This part holds an 18 V slide-in battery in a mower's tail and keeps water out of the electronics. Datum: the window's middle, on the housing's outer collar face; x points aft. The window is 88 x 72 mm, with a gasket squeezed to 1.2 mm on the collar and screw bosses at y ±53, z ±33. The pack, 118 x 75 x 62 mm, has its front end at x -99.5. Its side grooves, 71 mm long, lie at z 20; from the front end aft their height narrows from 3.4 to 2.1 mm, and the distance between their floors grows from 62 to 63 mm. Three slots for 1.2 mm contact blades lie at y -16, 0 and 16, z 24, and are 17 mm deep. Its sprung hook, 17 mm wide, rises to z 35 between x 6 and 12. A door turns on upright 3 mm pins at x 11, y -53, near z ±22; its turn catch sits at y 55, x 22. The current is 6 A lasting; 40,000 a year.

Live contacts and a lithium pack call for a flame-retardant plastic, so the bay is moulded in PC-ABS V0. It is a deep box, closed at its inner end, with a flange that presses the gasket.

The three terminals are moulded in, gripped over 6 mm by the end wall and its bosses. Pushed-in blades would each need a seal.

The box has 2.5 mm walls and an 82 x 66 mm mouth. It is 106.5 mm deep, and with 0.6 degrees of draft it loses 1.1 mm on each side. About 64 mm of height remains at the end for the 62 mm pack. Rails about 74 mm long guide the pack onto the blades; their draft takes them from 3.2 mm high at the end wall to 1.9 mm at the tip.

A tongue above the mouth has a window of 5 x 18 mm for the pack's hook. Lugs for the door's pins and a boss with a 6.4 mm spigot for the catch stand on the same flange, so door, seal and pack are located by one piece.

The part in CadQuery (millimetres):

```python
"""Battery bay. It is moulded round its three terminals, so that its end is tight.

Here x counts from the mower's rear axle: the brief's datum, on the collar face, lies at x 116.
"""

import math
import cadquery as cq

THIN_WALL = 2.5
PILOT_D = 3.1
CLEAR_D = 4.4
SIDES = (-1, 1)
AFT = (1, 0, 0)
FORE = (-1, 0, 0)
PIN_SEAT = 2.98
BAY_MOUTH = (82, 66)
BAY_X = (11, 120)
BAY_DRAFT = 0.6
BAY_FLANGE, BAY_SCREWS, COLLAR_X = (118, 82), [(sy * 53, sz * 33) for sy in SIDES for sz in SIDES], 116
RAIL_Z = 20
RAIL_Y = 31
LATCH_X = (123, 128)
LATCH_W = 18
TONGUE_X = 131
TERMINAL_Y, TERMINAL_Z, TERMINAL_T, TERMINAL_GRIP = (-16, 0, 16), 24, 1.2, 6
DOOR_X = 138
DOOR_HINGE = (127, -53)
DOOR_LUG_Z = 22
CATCH_Y = 55
GASKET_SET = 1.2


def slope(degrees):
    return math.tan(math.radians(degrees))


def rounded(width, height, r):
    return cq.Sketch().rect(width, height).vertices().fillet(r)


def peg(at, d, length, way, draft=1.0):
    """A round boss that narrows from its start by the draft."""
    return cq.Workplane(
        obj=cq.Solid.makeCone(d / 2, d / 2 - length * slope(draft), length, cq.Vector(*at), cq.Vector(*way))
    )


def pilot(at, d, depth, way):
    """The cored hole of a thread-forming screw."""
    return peg(at, d + 0.1, depth, way, 0.6)


BAY_SEAT = COLLAR_X + GASKET_SET
BAY_END = BAY_X[0] + THIN_WALL
CATCH_X = DOOR_X + 0.1


def bay_form(by=0.0, past=0.0):
    grow = THIN_WALL - by + past * slope(BAY_DRAFT)
    return (
        facing((BAY_X[1] + past, 0, 0), FORE, (0, 1, 0))
        .placeSketch(rounded(BAY_MOUTH[0] + 2 * grow, BAY_MOUTH[1] + 2 * grow, 4 + grow))
        .extrude(BAY_X[1] + past - BAY_X[0] - by, taper=BAY_DRAFT)
    )


def pack_rail(s):
    """Rail of an 18 V slide-in tool battery."""
    return (
        cq.Workplane("YZ", origin=(BAY_X[0] + 1, s * (RAIL_Y + 43) / 2, RAIL_Z))
        .rect(43 - RAIL_Y, 3.2)
        .extrude(75, taper=0.5)
    )


def latch_window():
    return (
        facing((sum(LATCH_X) / 2, 0, BAY_MOUTH[1] / 2 + 4), (0, 0, -1), (1, 0, 0))
        .rect(LATCH_X[1] - LATCH_X[0] + 10 * slope(0.5), LATCH_W + 10 * slope(0.5))
        .extrude(5, taper=0.5)
    )


def bay_body():
    (hinge_x, hinge_y), roof = DOOR_HINGE, BAY_MOUTH[1] / 2
    room = bay_form(THIN_WALL, 1)
    for s in SIDES:
        room = room.cut(pack_rail(s))

    flange = (
        cq.Workplane("YZ", origin=(BAY_SEAT, 0, 0))
        .placeSketch(rounded(*BAY_FLANGE, 5))
        .extrude(BAY_X[1] - BAY_SEAT)
    )
    bay = bay_form().union(flange)
    for s in SIDES:
        lug = (
            cq.Workplane("YZ", origin=(BAY_X[1] - 1, hinge_y, s * DOOR_LUG_Z))
            .rect(9, 4.2)
            .extrude(hinge_x + 3.8 - BAY_X[1] + 1, taper=0.5)
        )
        bay = bay.union(lug)
    catch_tip = cq.Workplane("YZ", origin=(CATCH_X - 1.4, CATCH_Y, 0)).circle(6.4 / 2).extrude(4.3)
    bay = bay.union(peg((BAY_X[1] - 1, CATCH_Y, 0), 10.4, CATCH_X - BAY_X[1] - 0.2, AFT)).union(catch_tip)
    for y in TERMINAL_Y:
        grip = (
            facing((BAY_X[0] + 1, y, TERMINAL_Z), FORE, (0, 1, 0))
            .placeSketch(rounded(5.4, 14, 1))
            .extrude(BAY_X[0] + 1 - BAY_END + TERMINAL_GRIP, taper=1)
        )
        bay = bay.union(grip)
    bay = bay.cut(room)

    tongue = (
        cq.Workplane("YZ", origin=(BAY_X[1] - 1, 0, roof + THIN_WALL / 2))
        .rect(LATCH_W + 12, THIN_WALL)
        .extrude(TONGUE_X - BAY_X[1] + 1, taper=0.5)
    )
    bay = bay.union(tongue).cut(latch_window())
    screws = cq.Workplane("YZ", origin=(BAY_SEAT, 0, 0)).pushPoints(BAY_SCREWS).circle(CLEAR_D / 2).extrude(4)
    bay = bay.cut(screws).cut(pilot((CATCH_X + 2.9, CATCH_Y, 0), PILOT_D, 20, FORE))
    for s in SIDES:
        pin = cq.Workplane("XY", origin=(hinge_x, hinge_y, s * DOOR_LUG_Z - 3)).circle(PIN_SEAT / 2).extrude(6)
        bay = bay.cut(pin)
    return bay


TERMINAL_EDGE = [(-12, 3), (-4.5, 3), (-4.5, 5), (-3, 5), (-3, 3), (-1.5, 3), (-1.5, 5), (17, 5), (19, 3)]
TERMINAL = [*((x, -y) for x, y in TERMINAL_EDGE), *TERMINAL_EDGE[::-1]]


def make_battery_terminal(y):
    """A blade for the pack, with notches that key it into the bay's wall and a solder tab for its lead."""
    return (
        facing((BAY_END, y - TERMINAL_T / 2, TERMINAL_Z), (0, 1, 0), AFT)
        .polyline(TERMINAL)
        .close()
        .extrude(TERMINAL_T)
    )


def facing(at, way, x_dir):
    """A place whose z points the given way."""
    return cq.Workplane(cq.Plane(origin=at, xDir=x_dir, normal=way))


bay = bay_body()
for y in TERMINAL_Y:
    bay = bay.cut(make_battery_terminal(y))

result = bay
```
